Housing of a small air gripper: cylinder, finger bearing and mount in one. 3,000 a year, within 50 × 34 × 26 mm. Datum: rear-face centre; z forward, x across, y through the thickness.
- Two 16 mm pistons, fitted from the front, run between z 8 and 28.6; 0.7 MPa proof.
- Cap: 15 mm seal at z 5 to 6.3, 16 × 1 circlip at z 2.7.
- Fingers 7.95 thick on 2.97 × 22.5 shafts along y at x ±8, z 40.7; behind them a piston's crossbar, 27 × 7.8, from z 30.2. Shafts must come out again.
- Right side: M5 ports at y ±6.5, z 18.3. The upper feeds between the pistons; the lower feeds the rear chamber through an M5 × 0.5 valve at y -6.5, z 7.2.
- M4 pairs: 24 apart on both broad faces, 16 on the left, 22 at the rear around a 17 mm spigot.
- Flush T-slot switches, 6.2 × 5, along both narrow sides.

The two switch slots run straight from the rear face into the finger slot at z 30, so an extruded profile in 6063 gives them for nothing. Each sawn length is machined, fine bored last and hard anodised, which gives the seals a hard track.

An 8 mm slot, 14.6 deep, takes the fingers and the crossbar and leaves two 7.8 mm cheeks for the shafts. The bore opens to 17 mm at z 29.6, just behind the slot, so seals pass its edges untouched. A 30° cone leads the cap's seal into its 15 mm seat.

The shaft holes stop 1 mm short of the lower face, and a 1.5 mm hole through that floor lets a drift push the shaft out. M3 holes from the sides take locking screws.

The lower port reaches the valve through a passage drilled from the rear, and a 2.5 mm ball pressed into its 2.47 mm mouth plugs it. The rear M4 pair lies on the other diagonal, clear of it. The cylinder's thinnest wall under pressure is 1.0 mm, beside those threads: 0.7 × 8 / 1.0 = 5.6 MPa.

The part in build123d (millimetres):

```python
"""Body."""

import math
from build123d import *

M3 = (3, 0.5, 2.5)
M4 = (4, 0.7, 3.3)
M5 = (5, 0.8, 4.2)
M5_FINE = (5, 0.5, 4.5)
DRILL_POINT = 118
SINK = 0.2  # chamfer at the mouth of a tapped hole
BREAK = 0.2  # broken edges
LEAD = 0.3  # lead-in chamfers for assembly
LEAD_ANGLE = 30  # lead-ins that a seal passes
BODY_L, BODY_W, BODY_T = 44.6, 30.6, 23.6
CORNER_R = 0.4
BORE = 16  # the series' size
MOUTH_D, MOUTH_CHAMFER = 17, 0.4  # wider than the bore, so that the seals clear the slot
MOUTH_DEPTH = 15
SLOT_W, SLOT_DEPTH = 8, 14.6
PIVOT_X, PIVOT_AT, PIVOT_D = 8, 40.7, 3
PIVOT_HOLE_D = PIVOT_D + 0.01  # the coat closes it to a push fit on the shaft
PIVOT_FLOOR, DRIFT_D = 1, 1.5  # each shaft stops on a floor in the lower cheek, with a hole to push it out by
FACE_HOLE_X, FACE_HOLE_AT = 12, 24.5  # M4
FACE_HOLE_CORE, FACE_THREAD = 3.4, 8  # right through for an M3 bolt, which blocks the switch slot; tapped from both broad faces, for use with switches
REAR_HOLE_PITCH, REAR_HOLE_ANGLE = 22, 45  # two M4 in the rear face, on the diagonal, clear of the switch slots
REAR_THREAD, REAR_DRILLED = 8, 10
SIDE_HOLE_Y, SIDE_HOLE_AT, SIDE_THREAD, SIDE_DRILLED = 8, 30, 6.5, 8  # M4 in the left side
SET_SCREW_Y = -7.9
RECESS_D, RECESS_DEPTH, REAR_LEAD = 17, 1.5, 0.2  # locating recess 17 H9
CLIP_GROOVE_D, CLIP_GROOVE_W, CLIP_GROOVE_AT = 16.8, 1.1, 2.7  # groove for a DIN 472 ring 16 x 1
SEAT_D, SEAT_CONE_AT, BORE_END = 15, 4, 6.7
SWITCH_LIPS, SWITCH_LIP_T = 5.2, 0.8
SWITCH_W, SWITCH_DEPTH, SWITCH_R = 6.4, 5.3, 0.25  # inside of the right slot, and its twin on the left
PORT_Y, PORT_AT, NEEDLE_AT = 6.5, 18.3, 7.2
PORT_THREAD, PORT_DRILLED = 5.5, 7  # depths of the ports, M5 x 0.8 for standard fittings
CHAMBER_THREAD, CHAMBER_DEPTH = 6.25, 7  # seat of the needle housing
ORIFICE_D, ORIFICE_DEPTH = 1.5, 12.2
PASSAGE_X, PASSAGE_D, PASSAGE_DEPTH = 9.8, 2.25, 17.2
BALL_SEAT_D = 2.47
BALL_SEAT_DEPTH = 2.5


def tan(degrees):
    return math.tan(math.radians(degrees))


def point_length(d):
    """Length of a twist drill's point."""
    return d / 2 / tan(DRILL_POINT / 2)


REAR_HOLES = [(hand * REAR_HOLE_PITCH / 2 * math.cos(math.radians(REAR_HOLE_ANGLE)),
               hand * REAR_HOLE_PITCH / 2 * math.sin(math.radians(REAR_HOLE_ANGLE))) for hand in (1, -1)]
SET_SCREW_DEPTH = BODY_W / 2 - PIVOT_X
SET_SCREW_DRILLED = SET_SCREW_DEPTH + 1.5 * M3[1]  # the drill spares the far wall of the pivot hole, which takes the screw's thrust


def half_section(*corners):
    """A sketch of (diameter, z) corners, to be revolved about Z."""
    with BuildSketch(Plane.XZ) as section:
        Polygon(*[(d / 2, z) for d, z in corners], align=None)
    return section.sketch


def groove(root_d, outer_d, at, width):
    """The section of a square groove."""
    return half_section((root_d, at), (outer_d, at), (outer_d, at + width), (root_d, at + width))


def tapped_hole(thread, length, drilled, core=None, pointed=True):
    """What drill, countersink and tap take out, down from z = 0."""
    major, core = thread[0], core or thread[2]
    tip = drilled + point_length(core) * pointed
    section = half_section((0, 0), (major + 2 * SINK, 0), (major, -SINK), (major, -length), (core, -length), (core, -drilled), (0, -tip))
    with BuildPart() as hole:
        revolve(section, Axis.Z)
    return hole.part


def drilled_hole(d, depth):
    """What a twist drill takes out, down from z = 0."""
    section = half_section((0, 0), (d, 0), (d, -depth), (0, -depth - point_length(d)))
    with BuildPart() as hole:
        revolve(section, Axis.Z)
    return hole.part


def body_profile():
    """The outline of the extrusion, with a switch slot in each narrow side."""
    side = BODY_W / 2
    quarter = [(side - SWITCH_DEPTH, SWITCH_W / 2), (side - SWITCH_LIP_T, SWITCH_W / 2), (side - SWITCH_LIP_T, SWITCH_LIPS / 2), (side, SWITCH_LIPS / 2), (side, BODY_T / 2)]
    upper = quarter + [(-x, y) for x, y in reversed(quarter)]
    with BuildSketch() as profile:
        Polygon(*upper, *[(-x, -y) for x, y in upper], align=None)
        fillet([v for v in profile.vertices() if abs(v.Y) > SWITCH_W], CORNER_R)
        fillet([v for v in profile.vertices() if abs(v.Y) < SWITCH_W], SWITCH_R)
    return profile.sketch


profile = body_profile()
mouth_at = BODY_L - MOUTH_DEPTH
cylinder = half_section(
    (0, 0), (RECESS_D + 2 * BREAK, 0), (RECESS_D, BREAK), (RECESS_D, RECESS_DEPTH),
    (BORE + 2 * REAR_LEAD, RECESS_DEPTH), (BORE, RECESS_DEPTH + REAR_LEAD / tan(LEAD_ANGLE)),
    (BORE, SEAT_CONE_AT), (SEAT_D, SEAT_CONE_AT + (BORE - SEAT_D) / 2 / tan(LEAD_ANGLE)), (SEAT_D, BORE_END), (BORE, BORE_END),
    (BORE, mouth_at - (MOUTH_D - BORE) / 2 / tan(LEAD_ANGLE)), (MOUTH_D, mouth_at),
    (MOUTH_D, BODY_L - MOUTH_CHAMFER), (MOUTH_D + 2 * MOUTH_CHAMFER, BODY_L), (0, BODY_L))
clip_groove = groove(SEAT_D, CLIP_GROOVE_D, CLIP_GROOVE_AT, CLIP_GROOVE_W)
face_hole = tapped_hole(M4, FACE_THREAD, BODY_T / 2, FACE_HOLE_CORE)
rear_hole = tapped_hole(M4, REAR_THREAD, REAR_DRILLED)
side_hole = tapped_hole(M4, SIDE_THREAD, SIDE_DRILLED)
set_screw_hole = tapped_hole(M3, SET_SCREW_DEPTH, SET_SCREW_DRILLED)
port = tapped_hole(M5, PORT_THREAD, PORT_DRILLED)
chamber = tapped_hole(M5_FINE, CHAMBER_THREAD, CHAMBER_DEPTH, pointed=False)
orifice = drilled_hole(ORIFICE_D, ORIFICE_DEPTH)
passage = drilled_hole(PASSAGE_D, PASSAGE_DEPTH)

def rear(x, y):
    return Plane((x, y, 0), z_dir=(0, 0, -1))

def broad(side, x, station):
    return Plane((x, side * BODY_T / 2, station), z_dir=(0, side, 0))

def narrow(side, y, station):
    return Plane((side * BODY_W / 2, y, station), z_dir=(side, 0, 0))

both = (1, -1)
with BuildPart() as body:
    with BuildSketch():
        RectangleRounded(BODY_W, BODY_T, CORNER_R)
    extrude(amount=BODY_L)
    chamfer(body.edges().filter_by(Plane.XY), BREAK)
    extrude(profile, BODY_L, mode=Mode.INTERSECT)
    revolve(cylinder, Axis.Z, mode=Mode.SUBTRACT)
    revolve(clip_groove, Axis.Z, mode=Mode.SUBTRACT)
    with Locations((0, 0, BODY_L - SLOT_DEPTH / 2)):
        Box(BODY_W, SLOT_W, SLOT_DEPTH, mode=Mode.SUBTRACT)
    # Pivot holes and their set screws
    with Locations(*[broad(1, hand * PIVOT_X, PIVOT_AT) for hand in both]):
        CounterSinkHole(PIVOT_HOLE_D / 2, PIVOT_D / 2 + LEAD, BODY_T - PIVOT_FLOOR, 90)
        Hole(DRIFT_D / 2, BODY_T)
    with Locations(*[narrow(side, SET_SCREW_Y, PIVOT_AT) for side in both]):
        add(set_screw_hole, mode=Mode.SUBTRACT)
    # Mounting holes in the broad faces, the rear face and the left side
    with Locations(*[broad(side, hand * FACE_HOLE_X, FACE_HOLE_AT) for side in both for hand in both]):
        add(face_hole, mode=Mode.SUBTRACT)
    with Locations(*[rear(x, y) for x, y in REAR_HOLES]):
        add(rear_hole, mode=Mode.SUBTRACT)
    with Locations(*[narrow(-1, side * SIDE_HOLE_Y, SIDE_HOLE_AT) for side in both]):
        add(side_hole, mode=Mode.SUBTRACT)
    # Air ways
    with Locations(*[narrow(1, side * PORT_Y, PORT_AT) for side in both]):
        add(port, mode=Mode.SUBTRACT)
    with Locations(narrow(1, -PORT_Y, NEEDLE_AT)):
        add(chamber, mode=Mode.SUBTRACT)
    with Locations(narrow(1, PORT_Y, PORT_AT), narrow(1, -PORT_Y, NEEDLE_AT)):
        add(orifice, mode=Mode.SUBTRACT)
    with Locations(rear(PASSAGE_X, -PORT_Y)):
        add(passage, mode=Mode.SUBTRACT)
        CounterSinkHole(BALL_SEAT_D / 2, BALL_SEAT_D / 2 + SINK, BALL_SEAT_DEPTH, 90)

result = body.part
```
